Clamped on a microscope's pillar, this housing guides the arm that moves up and down for focus. Zero is the pillar's axis at the housing's underside. The pillar is 31.94 mm across. The arm's slide is a 60 degree dovetail, 25 mm wide at its root, 8 mm thick and 60 mm long; its root lies 51.8 mm ahead. An 8 mm wide rack on it reaches back to 33.8 mm ahead. The pinion's axis runs across, 29 mm ahead and 35 mm up, in two 12.96 mm sleeves whose 18 mm flanges seat 45 mm apart. Knobs 48 mm across turn from 25.5 mm each side of centre. A 2 x 7 x 58 mm brass strip takes up the slide's play. Two M3 stop screws, 9 mm each side and 25 mm up, stand 2.1 mm out of the slide and must allow 20 mm down and 30 mm up. An M8 clamp stud enters from behind, 26 mm up, pushing a 6.7 mm pad with a 5 mm nose. The arm tilts the slide with up to 6 N m. 3,000 a year.

Gear chamber, pillar bore and slideway in one hollow block call for a die casting: A380, 60 mm high, walls about 3.5 mm, 1 degree of draft outside and 1.25 on the cores. Bore and dovetail are cast with 0.4 mm of stock and machined, then masked from the powder coat.

With the arm fully up only 30 mm of dovetail overlaps, so the way runs the full height. Three M3 screws press the strip at 6, 16 and 54 mm up, where a key passes the knob. The stop screws run in slots 2.5 mm deep that end at 3.5 and 56.5 mm.

The pillar bore is 32.04 mm, relieved at its sides so that the pillar bears in front and behind, in line with the clamp. A 15 mm boss at the back gives the M8 thread 11.5 mm. Beyond it the hole narrows to 5.2 mm, which keeps the pad from dropping into the bore when the pillar is out.

CAD program (CadQuery, mm):

```python
"""Focus housing."""

from math import radians, sin, tan
import cadquery as cq

DRAFT, CORE_DRAFT, STOCK = 1, 1.25, 0.4  # outside, on cores, and left for machining
PILLAR_D = 32
HOUSING_W = 45
HOUSING_H = 60
HOUSING_WALL = 3.5
PINION_Y, PINION_Z = -29, 35
MODULE = 0.6
TEETH = 18
PITCH_R = MODULE * TEETH / 2
RACK_W = 8
RACK_H = 10
RACK_Y = PINION_Y - PITCH_R + MODULE - RACK_H
SLIDE_ROOT = 25
SLIDE_T = 8
DOVETAIL = 60
SLIDE_PLAY = 0.02
FLARE = 1 / tan(radians(DOVETAIL))
SEAM_Y, SEAM_GAP = RACK_Y - SLIDE_T, 0.3
SLIDE_X = 9
FOCUS_DOWN, FOCUS_UP = 20, 30
STOP_Z = 25
STOP_SLOT = 3.6
STOP_DEPTH = 2.5
STOP_ENDS = (STOP_Z - FOCUS_DOWN - 1.5, STOP_Z + FOCUS_UP + 1.5)
GIB_T = 2
GIB_SCREWS = (6, 16, 54)
GIB_Y, GIB_RUN = SEAM_Y + SLIDE_T / 2, GIB_T / sin(radians(DOVETAIL))
GIB_X = -(SLIDE_ROOT + SLIDE_T * FLARE + GIB_RUN + SLIDE_PLAY) / 2
WAY_RIGHT, WAY_LEFT = SLIDE_ROOT / 2 + SLIDE_PLAY, -SLIDE_ROOT / 2 - GIB_RUN - 0.3  # the dovetail's flanks at the seam
WAY_FLOOR = RACK_Y + SLIDE_PLAY
SLEEVE_D = 13
SPOT_FACE = 20
CLAMP_Z = 26
BOSS_Y, BOSS_D, BOSS_TAP, BOSS_DRILL = 32, 15, 11.5, 13.5
PAD_D = 6.7
PAD_NOSE_D = 5


def clamp_turned(*corners):
    """A round body on the clamp's axis from the corners of its half section: (diameter, depth)."""
    return (
        cq.Workplane("XY", origin=(0, BOSS_Y, CLAMP_Z))
        .polyline([(d / 2, -depth) for d, depth in corners])
        .close()
        .revolve(360, (0, 0, 0), (0, 1, 0))
    )


def housing_outside():
    spread = HOUSING_H * tan(radians(DRAFT))
    half_w = HOUSING_W / 2 + spread
    front = SEAM_Y + SEAM_GAP - STOCK - spread
    body = (
        cq.Workplane("XY")
        .moveTo(-half_w, front)
        .lineTo(half_w, front)
        .lineTo(half_w, 0)
        .threePointArc((0, half_w), (-half_w, 0))
        .close()
        .extrude(HOUSING_H, taper=DRAFT)
        .faces(">Z")
        .edges("not <Y")
        .fillet(1)
    )
    # boss for the clamp
    boss_h = BOSS_Y - PILLAR_D / 2
    return body.union(clamp_turned((0, 0), (BOSS_D, 0), (BOSS_D + 1, boss_h), (0, boss_h)))


def dovetail_way():
    """The housing's dovetail in plan, with room for the gib on the left."""
    front = SEAM_Y - 4
    return [
        (x + way * (y - SEAM_Y) * FLARE, y)
        for x, way, y in (
            (WAY_LEFT, -1, front),
            (WAY_RIGHT, 1, front),
            (WAY_RIGHT, 1, WAY_FLOOR),
            (WAY_LEFT, -1, WAY_FLOOR),
        )
    ]


def housing_casting():
    rack_plan = cq.Sketch().rect(RACK_W + 4.4, RACK_H + 7).vertices().fillet(2.2)
    rack_room = (
        cq.Workplane("XY", origin=(0, RACK_Y + RACK_H / 2 - 0.5, 0))
        .placeSketch(rack_plan)
        .extrude(HOUSING_H, taper=CORE_DRAFT)
    )
    chamber_plan = (
        cq.Sketch()
        .push([(0, RACK_Y + HOUSING_WALL + 20)])
        .rect(HOUSING_W - 6.5, 40)
        .reset()
        .circle(PILLAR_D / 2 + 3.5, mode="s")
        .reset()
        .vertices()
        .fillet(2.4)
    )
    chamber = (
        cq.Workplane("XY")
        .placeSketch(chamber_plan)
        .extrude(HOUSING_H - HOUSING_WALL, taper=CORE_DRAFT)
        .faces(">Z")
        .edges()
        .fillet(0.9)
    )
    relief = (  # relieves the bore at its sides
        cq.Workplane("XY")
        .slot2D(HOUSING_W - 6.5, 22)
        .extrude(HOUSING_H - HOUSING_WALL, taper=CORE_DRAFT)
        .faces(">Z")
        .edges()
        .fillet(0.9)
    )
    return housing_outside().cut(rack_room).cut(chamber).cut(relief)


# the front is machined flat at the seam
seam = (
    cq.Workplane("XZ", origin=(0, SEAM_Y + SEAM_GAP, HOUSING_H / 2))
    .rect(2 * HOUSING_W, 2 * HOUSING_H)
    .extrude(10)
)
way = cq.Workplane("XY").polyline(dovetail_way()).close().extrude(HOUSING_H)
bore = cq.Workplane("XY").circle(PILLAR_D / 2 + 0.02).extrude(HOUSING_H)
housing = housing_casting().cut(seam).cut(way).cut(bore)

# the travel stops run in these slots
stop_slots = (
    cq.Workplane("XZ", origin=(0, WAY_FLOOR, 0))
    .pushPoints([(x, sum(STOP_ENDS) / 2) for x in (-SLIDE_X, SLIDE_X)])
    .slot2D(STOP_ENDS[1] - STOP_ENDS[0], STOP_SLOT, 90)
    .extrude(-STOP_DEPTH)
)
housing = housing.cut(stop_slots)

# pinion sleeve, spot-faced on both sides
housing = housing.cut(
    cq.Workplane("YZ", origin=(0, PINION_Y, PINION_Z))
    .circle(SLEEVE_D / 2)
    .extrude(HOUSING_W, both=True)
)
for side in (1, -1):
    housing = housing.cut(
        cq.Workplane("YZ", origin=(side * HOUSING_W / 2, PINION_Y, PINION_Z))
        .circle(SPOT_FACE / 2)
        .extrude(side * 2)
    )

gib_holes = (
    cq.Workplane("YZ", origin=(GIB_X, GIB_Y, 0))
    .pushPoints([(0, z) for z in GIB_SCREWS])
    .circle(3 / 2)
    .extrude(-10)
)
housing = housing.cut(gib_holes)

# tapped hole for the clamp, then the bores for its pad and the pad's nose
clamp_hole = clamp_turned(
    (0, 0),
    (8, 0),
    (8, BOSS_TAP),
    (PAD_D + 0.1, BOSS_TAP),
    (PAD_D + 0.1, BOSS_DRILL),
    (PAD_NOSE_D + 0.2, BOSS_DRILL + 0.5),
    (PAD_NOSE_D + 0.2, BOSS_Y),
    (0, BOSS_Y),
)
result = housing.cut(clamp_hole)
```
